Two of these gears turn the feed shafts of a rice machine: 4,000 a year, in a dry, warm space behind a cover.

Each is driven by an idler of phenolic laminate with 48 teeth, module 1.5, 20° pressure angle, straight teeth, 72 mm away between centres. Both shafts must turn at the idler's speed, about 21 rpm, and reverse after a jam. A jam loads one gear with 8 N m.

The shaft is 12 mm, with a DIN 6885 A key of 4 x 4 x 12 that stands 1.5 mm proud. From the shaft's spacer ring, which is the datum, to its end is 13.7 mm. A 16 mm washer and an M4 screw in the shaft's end must clamp the gear against the spacer.

The key settles the material. Its straight flanks are 8 mm long, and bear on the hub over about 1.85 mm, 6.6 mm from the axis. A jam of 8 N m puts 1,210 N there, or about 80 MPa. That is too much for laminate or plastic and light work for C45 steel.

The teeth are no problem: 8 N m at 36 mm radius is 222 N, and gives about 26 MPa at the root of a 14 mm wide tooth.

Equal speed at 72 mm means 48 teeth, 75 mm over the tips. They are thinned by 0.15 mm for backlash. The width of 14 mm stands 0.3 mm past the shaft's end, so the washer clamps the gear and not the shaft.

It is a plain disc, turned, broached for a 4.06 mm keyway that is 1.8 mm deep, then hobbed and blackened. Both ends of the bore have a 0.5 mm lead-in.

The part in FreeCAD (millimetres):

```python
"""Wheel."""

import FreeCAD as App
import Part
from FreeCAD import Vector
from math import acos, cos, degrees, radians, sin, tan

Z = Vector(0, 0, 1)


def polar(centre, radius, angle):
    return Vector(centre[0] + radius * cos(radians(angle)), centre[1] + radius * sin(radians(angle)), 0)


MODULE = 1.5
GEAR_W = 14
BACKLASH = 0.15
LEAD_IN = 0.5
WHEEL = 48
FEED_BEARING = (12, 28)
KEY_SIZES = {12: (4, 2.5, 1.8), 10: (3, 1.8, 1.4)}
KEY_PLAY = 0.06


def tooth_edges(teeth, angles):
    """Involute teeth of 20 degrees at these angles, from root to root."""
    pitch = MODULE * teeth / 2
    base, root = pitch * cos(radians(20)), pitch - 1.25 * MODULE
    involute = lambda r: degrees(tan(acos(base / r)) - acos(base / r))
    half = lambda r: 90 / teeth - degrees(BACKLASH / 2 / pitch) + involute(pitch) - involute(r)
    radii = (pitch - MODULE, pitch, pitch + MODULE)
    edges, last = [], None
    for a in angles:
        up, down = ([polar((0, 0), r, a + side * half(r)) for r in radii] for side in (-1, 1))
        feet = [polar((0, 0), root, a + side * (half(radii[0]) + degrees(0.3 / root))) for side in (-1, 1)]
        if last is not None:
            edges.append(Part.makeLine(last, feet[0]))
        edges += [
            Part.makeLine(feet[0], up[0]),
            Part.Arc(*up).toShape(),
            Part.makeLine(up[2], down[2]),
            Part.Arc(*down[::-1]).toShape(),
            Part.makeLine(down[0], feet[1]),
        ]
        last = feet[1]
    return edges


teeth = WHEEL
bore = FEED_BEARING[0]

width, _, depth = KEY_SIZES[bore]
edges = tooth_edges(teeth, [k * 360 / teeth for k in range(teeth)])
edges.append(Part.makeLine(edges[-1].Vertexes[-1].Point, edges[0].Vertexes[0].Point))
part = Part.Face(Part.Wire(edges)).extrude(Z * GEAR_W)

# bore, with a 45 degree lead-in at both ends
sink = bore / 2 + LEAD_IN
part = part.cut(Part.makeCylinder(bore / 2 + 0.01, GEAR_W))
part = part.cut(Part.makeCone(sink, 0, sink))
part = part.cut(Part.makeCone(0, sink, sink, Z * (GEAR_W - sink)))

# keyway
key_width = width + KEY_PLAY
part = part.cut(Part.makeBox(bore / 2 + depth, key_width, GEAR_W, Vector(0, -key_width / 2, 0)))

result = part
Part.show(result)
```
